Each arm of our drone is a tube that ends inside the body, and its inner end needs closing with something that also holds the arm's electrical plug. Quantity: 240 a year.

Take the tube's axis as datum, with "up" as in flight. The tube is 90 mm outside and at least 87.2 mm inside, and the closure sits on its end, within a ring of 90.2 mm bore. The plug has an M32 nose that points out of the tube and is held by a nut. On the tube's side it has a 38 mm flange, then a body 28 mm in diameter that reaches 24 mm in. An 11 mm metal sleeve crosses the tube level through its axis, centred 15 mm from the end.

The arm slopes down toward this end, so any water inside collects here and must get out. Loads are only those of coupling the plug by hand.

A flat disc is enough, as hand forces are all it carries. I laser-cut it from 3 mm ASA sheet, 90 mm in diameter, so it drops into the ring and is bonded to it, against the tube's end. Plastic is light and doesn't corrode against the aluminium.

The plug can't sit in the middle: its body reaches 24 mm in and would strike the sleeve. I move its 32.3 mm hole 23 mm up. The body then clears the sleeve by 23 - 14 - 5.5 = 3.5 mm, while the flange reaches 42 mm from the axis and still fits the tube's 43.6 mm bore radius. About 5.9 mm of plate remains above the hole.

Below, an 8 mm hole centred 43 mm under the axis opens through the disc's edge, at the lowest point of the tube. Water runs out there, well away from the contacts. A closed hole 37 mm under the axis would end 41 mm from it and the tube's bore 43.6 mm, so a puddle 2.6 mm deep would stay behind. At 39.6 mm it would just reach the bore of the narrowest tube, but leave a sill in a wider one and only 1.4 mm of plate below it. The open notch has no sill in any of them. The ring closes it below, so the adhesive must be kept out of it.

The part in build123d (millimetres):

```python
"""Plug plate. Closes the tube's inner end and carries the arm's plug above the sleeve; water drains at its foot.
x points up, and z runs from the plate's outer face into the tube"""

from build123d import *

SPAR_D = 90
ARM_PLUG_D = 32
ARM_PLUG_UP = 23
PLUG_PLATE = 3
DRAIN_D = 5

with BuildPart() as plate:
    with BuildSketch():
        Circle(SPAR_D / 2)
        with Locations((ARM_PLUG_UP, 0)):
            Circle(ARM_PLUG_D / 2 + 0.15, mode=Mode.SUBTRACT)
        with Locations((2 - SPAR_D / 2, 0)):  # open at the edge, so that no sill holds water back
            Circle(DRAIN_D / 2 + 1.5, mode=Mode.SUBTRACT)
    extrude(amount=PLUG_PLATE)

result = plate.part
```
